In a small model aircraft's servo, this pinion takes the motor's torque into the first reduction. It is fixed on a 0.6 mm steel shaft with eight fine knurl ridges; taking the motor's front face as z = 0, the shaft ends at z = 1.9 and the motor's fixed nose at 0.5. It has 8 teeth and drives a 41-tooth acetal wheel of module 0.2, pressure angle 20° and profile shift -0.45, 4.9 mm away and occupying z = 0.8 to 1.6. A 2.7 mm hole in the deck surrounds it, and it goes in from below through a 2.4 mm one. It runs both ways at up to 22,000 rpm on 4.8 V, greased, and carries 0.63 mN m when stalled on 6 V. Production is 100,000 a year.

The tooth force is small: 0.63 mN m / 0.8 mm = 0.8 N. Nylon carries that, runs well against acetal and lets the shaft's knurl bite, so the pinion needs no key or glue. Injection moulding forms teeth and bore together.

Eight teeth leave little material at the root. A profile shift of +0.45 matches the wheel's -0.45, keeps the 4.9 mm centres and thickens the teeth. Each root is a single arc, without a sharp corner. The tips come to 2.14 mm across, which clears the 2.7 mm hole by 0.28 mm all round and passes the 2.4 mm one.

The pinion is 1.2 mm wide against the wheel's 0.8, so it covers the wheel's full face through its end play. It starts 0.2 mm above the motor's nose and ends flush with the shaft. A lead-in at the lower end of the 0.6 mm bore starts it on the shaft.

The part in CadQuery (millimetres):

```python
"""Motor pinion. Its lower end is z = 0 here, 0.7 mm above the motor's front face."""

import math
import cadquery as cq

LEAD_IN = 0.3
MODULE, COUNT = 0.2, 8
PRESSURE_ANGLE, SHIFT = 20, 0.45
FLANK_DEPTH = 0.85  # in modules; a full round root lies below
BACKLASH, ADDENDUM = 0.1, 0.9  # in modules
PINION_WIDTH = 1.2
MOTOR_SHAFT = 0.6


def polar(r, degrees):
    return r * math.cos(math.radians(degrees)), r * math.sin(math.radians(degrees))


def bore(d, depth, lead_in):
    """A cutter for a hole from z = 0 upward, with a lead-in at its mouth."""
    return (
        cq.Workplane("XZ")
        .polyline([(0, 0), (d / 2 + lead_in / 2, 0), (d / 2, lead_in), (d / 2, depth), (0, depth)])
        .close()
        .revolve(360, (0, 0, 0), (0, 1, 0))
    )


def teeth():
    """The involute outline of the pinion, with a tooth on +x. Each root is one arc, tangent to both flanks."""
    alpha = math.radians(PRESSURE_ANGLE)
    pitch_r, step = MODULE * COUNT / 2, 360 / COUNT
    base_r, foot_r = pitch_r * math.cos(alpha), pitch_r - MODULE * (FLANK_DEPTH - SHIFT)
    tip_r = MODULE * (COUNT / 2 + ADDENDUM + SHIFT)
    thickness = math.pi / 2 + 2 * SHIFT * math.tan(alpha) - BACKLASH / 2
    flank = []
    for k in range(5):
        r = base_r + (tip_r - base_r) * (k / 4) ** 1.5
        roll = math.acos(base_r / r)
        flank.append((r, math.degrees(thickness / COUNT + math.tan(alpha) - alpha - math.tan(roll) + roll)))
    foot = flank[0][1]

    outline = cq.Workplane("XY").moveTo(*polar(foot_r, -foot))
    for k in range(COUNT):
        middle = k * step
        rising = [polar(r, middle - a) for r, a in flank]
        falling = [polar(r, middle + a) for r, a in flank[::-1]]
        outline = (
            outline.lineTo(*rising[0])  # radial below the base circle, clear of the wheel's tips
            .spline(rising[1:], includeCurrent=True)
            .threePointArc(polar(tip_r, middle), falling[0])
            .spline(falling[1:], includeCurrent=True)
            .lineTo(*polar(foot_r, middle + foot))
            .tangentArcPoint(polar(foot_r, middle + step - foot), relative=False)
        )
    return outline.close()


pinion = teeth().extrude(PINION_WIDTH).cut(bore(MOTOR_SHAFT, PINION_WIDTH, LEAD_IN / 2))

result = pinion
```
